The head of a waiter robot turns on a hollow upright shaft in two 6804 bearings (20 x 32 x 7 mm), and this part holds them on the shoulders. Heights are from the top of a 4 mm steel plate with a 38.2 mm hole and three 4.5 mm holes on a 60 mm circle. The bearings occupy 6 to 13 mm and 31 to 38 mm. Under the lower one lies a ring 5 mm thick, held by a 32 x 1.2 mm bore circlip. The shaft is 23 mm thick above the bearings, and a 66 mm gear turns with it from 42.5 mm up. Its pinion's servo is fixed to the same plate, so the shaft's position matters; the servo's bracket comes within 25 mm of the axis at 25 to 30 mm. Allow a 50 N push at 233 mm, and 480 N upward in case someone lifts the robot by its head. 120 a year.

Lifting by the head decides which end is closed. A lip of 28 mm bore at the top holds the upper bearing against 480 N and clears the 23 mm shaft. Bearings, ring and circlip all go in from below, where only the head's weight hangs on the circlip.

The push loads the upper bearing with 50 x 223.5 / 25 = 447 N, which it takes easily. The body is 42 mm across, a 5 mm wall round the bearings and 4 mm clear of the servo's bracket. It ends at 40 mm, 2.5 mm under the gear.

A 38 mm spigot, 3 mm long, drops into the plate and sets the gears' distance. Spigot, bore and circlip groove are turned in one chucking, so they share an axis. The 70 mm flange is 6 mm thick and tapped M4 in three places for screws from below. It is turned from aluminium.

The part in CadQuery (millimetres):

```python
"""Neck housing."""

import math
import cadquery as cq

LEAD_IN = 0.5
BEARING_FIT = 0.01
CLIP_PLAY = 0.1
NECK_BEARING = (20, 32, 7)
NECK_BEARING_ZS = (6, 31)
DISTANCE_RING = 5
HOUSING_D, HOUSING_L, HOUSING_LIP, HOUSING_SPIGOT, HOUSING_FLANGE, HOUSING_FLANGE_T, HOUSING_PCD, SPIGOT_L = 42, 40, 28, 38, 70, 6, 60, 3
HOUSING_CLIP = (33.7, 1.2, -3.2, -5.4)


def polar(r, degrees):
    return r * math.cos(math.radians(degrees)), r * math.sin(math.radians(degrees))


def half_section(corners):
    """A sketch through (radius, z) corners, to revolve about z."""
    return cq.Workplane("XZ").polyline(corners).close()


def stepped(*steps, lead=LEAD_IN, inside=False):
    """Corners of a shaft or bore from (diameter, from, to) steps, with a lead-in at both ends."""
    corners = [(d / 2, z) for d, low, high in steps for z in (low, high)]
    (r0, z0), (r1, z1), way = corners[0], corners[-1], lead if inside else -lead
    return [(r0 + way, z0), (r0, z0 + lead), *corners[1:-1], (r1, z1 - lead), (r1 + way, z1)]


def bushing(outside, inside, lead=LEAD_IN):
    return half_section(stepped(*outside, lead=lead) + stepped(*inside, lead=lead, inside=True)[::-1])


HOUSING_SCREWS = [polar(HOUSING_PCD / 2, turn) for turn in (30, 150, 270)]


def bearing_bore(low, high, bearing, seats, clip, lip, ring=0):
    """One M7 bore for two bearings and a distance ring, between a circlip's groove and a lip."""
    d, first = bearing[1] - BEARING_FIT, seats[0] - ring
    groove, end = first - clip[1] - CLIP_PLAY, seats[1] + bearing[2]
    return [(d, low, groove), (clip[0], groove, first), (d, first, end), (lip, end, high)]


outside = [(HOUSING_SPIGOT, -SPIGOT_L, 0), (HOUSING_FLANGE, 0, HOUSING_FLANGE_T), (HOUSING_D, HOUSING_FLANGE_T, HOUSING_L)]
bore = bearing_bore(-SPIGOT_L, HOUSING_L, NECK_BEARING, NECK_BEARING_ZS, HOUSING_CLIP, HOUSING_LIP, DISTANCE_RING)
screw_holes = cq.Workplane("XY").pushPoints(HOUSING_SCREWS).circle(2).extrude(HOUSING_FLANGE_T)

result = bushing(outside, bore).revolve(360, (0, 0, 0), (0, 1, 0)).cut(screw_holes)
```
